An air cylinder stands on this plate, and the plate hands its force to the three legs of a gripper frame. From the centre of the top face, the cylinder is 29 mm square, its corners rounded to a circle of 38 mm diameter, with a band 10.5 mm wide standing 0.5 mm proud at the front, and is held from below by two M4 screws at (10, −10) and (−10, 10) mm. The legs are at 90, 210 and 330 degrees, 7 mm wide, each with a groove 5.1 mm high whose floor is at 28.5 mm radius, an outer face at 31.5 mm, and a clearance hole for a radial M3 screw at the groove's mid-height. The cylinder pushes down with up to 120 N and pulls up with 90 N. The yearly need is 500, for dry kitchens where the tool is wiped.

I make the plate 5 mm thick to fill the legs' grooves with 0.1 mm of play. Strength doesn't set this; the radial M3 threads do, since they leave just 1 mm of metal above and below.

It is milled from 6061-T6 on both faces. The top gets a seat 29.2 mm square and 0.7 mm deep that squares the cylinder to the legs, with a relief for the band at the front. Countersinks underneath keep the M4 heads flush.

The outline is a triangle with its corners cut off. The three short sides lie at 31.5 mm, flush with the legs, and the long sides come in to 26.5 mm to save weight. Each short side has a notch 7.1 mm wide that stops the leg from turning, with chamfers at its mouth to lead the leg in. The notches and their threads are cut on edge, with the plate indexed by 120 degrees.

The model, in CadQuery:

```python
"""Lower plate."""

import math

import cadquery as cq

ARMS = (90, 210, 330)  # rear, left and right finger
LEAD_IN = 0.3  # chamfer of bores, slots and seats
MOUTH = 0.2  # chamfer of tapped holes
EDGE = 0.3  # broken edge of milled pieces
MILLED_PLAY = 0.1
M3 = 3
M4 = 4
M6 = 6
TAP_DRILL = {M3: 2.5, M4: 3.3}
CLEAR = {M3: 3.4, M4: 4.5, M6: 6.6}
SINK_D = 8.96
CYL_SIDE = 29
CYL_SEAT = 0.7  # depth of its seat in the lower plate
CYL_HOLES = 20  # square of the two fixing holes and the two guide rods
FIXINGS = [(CYL_HOLES / 2, -CYL_HOLES / 2), (-CYL_HOLES / 2, CYL_HOLES / 2)]
EYE_W = 7
LEG_T = 3.5
LEG_R = 31.5
LEG_LAP = 0.5  # groove that takes the lower plate
PLATE_T, PLATE_SIDE, PLATE_CORNER = 5, 26.5, 2.5  # thickness; centre to a long side
PLATE_SEAT_PLAY, PLATE_SEAT_CORNER = 0.2, 2.2  # round the cylinder's extruded body
BAND_RELIEF_W, BAND_RELIEF_H = 15, 0.8  # of the seat, for the port band
NOTCH_R = LEG_R - LEG_T + LEG_LAP
FOOT_THREAD, FOOT_DRILL = 6.5, 8.5


def lead_in(width, mouth):
    """The section of the two chamfers of a gap of that width, which opens toward +x at x = mouth."""
    half = [(mouth - LEAD_IN, width / 2), (mouth + LEAD_IN, width / 2 + 2 * LEAD_IN)]
    return cq.Workplane("XY").polyline([(x, -y) for x, y in half] + half[::-1]).close()


def triangle(inradius, rotation):
    blank = cq.Workplane("XY").polygon(3, 4 * inradius).extrude(-PLATE_T)
    return blank.rotate((0, 0, 0), (0, 0, 1), rotation)


def cylinder_seat():
    side = CYL_SIDE + PLATE_SEAT_PLAY
    seat = cq.Workplane("XY").rect(side, side).extrude(-CYL_SEAT).edges("|Z").fillet(PLATE_SEAT_CORNER)
    relief = (
        cq.Workplane("XY")
        .center(0, -CYL_SIDE / 4 - BAND_RELIEF_H)
        .rect(BAND_RELIEF_W, CYL_SIDE / 2)
        .extrude(-CYL_SEAT)
        .edges("|Z")
        .fillet(PLATE_SEAT_CORNER)
    )
    return seat.union(relief)


plate = (
    triangle(PLATE_SIDE, ARMS[0])
    .intersect(triangle(LEG_R, ARMS[0] + 60))
    .edges("|Z")
    .fillet(PLATE_CORNER)
    .faces("|Z")
    .edges()
    .chamfer(EDGE)
    .cut(cylinder_seat())
)
seat_rim = plate.faces(">Z").val().innerWires()[0].Edges()
plate = plate.newObject(seat_rim).chamfer(LEAD_IN)

for angle in ARMS:
    c, s = math.cos(math.radians(angle)), math.sin(math.radians(angle))
    foot = cq.Workplane(
        cq.Plane(origin=(NOTCH_R * c, NOTCH_R * s, -PLATE_T / 2), xDir=(-s, c, 0), normal=(c, s, 0))
    )
    plate = (
        plate.cut(foot.rect(EYE_W + MILLED_PLAY, 2 * PLATE_T).extrude(LEG_T))
        .copyWorkplane(foot)
        .pushPoints([(0, 0)])
        .cskHole(M3, M3 + 2 * MOUTH, 90, depth=FOOT_THREAD)
        .copyWorkplane(foot)
        .pushPoints([(0, 0)])
        .hole(TAP_DRILL[M3], FOOT_DRILL)
    )

for angle in ARMS:
    wedge = lead_in(EYE_W + MILLED_PLAY, LEG_R).extrude(-PLATE_T)
    plate = plate.cut(wedge.rotate((0, 0, 0), (0, 0, 1), angle))

underside = cq.Workplane(cq.Plane(origin=(0, 0, -PLATE_T), xDir=(1, 0, 0), normal=(0, 0, -1)))
plate = (
    plate.copyWorkplane(underside)
    .pushPoints([(x, -y) for x, y in FIXINGS])
    .cskHole(CLEAR[M4], SINK_D, 90)
)

result = plate
```
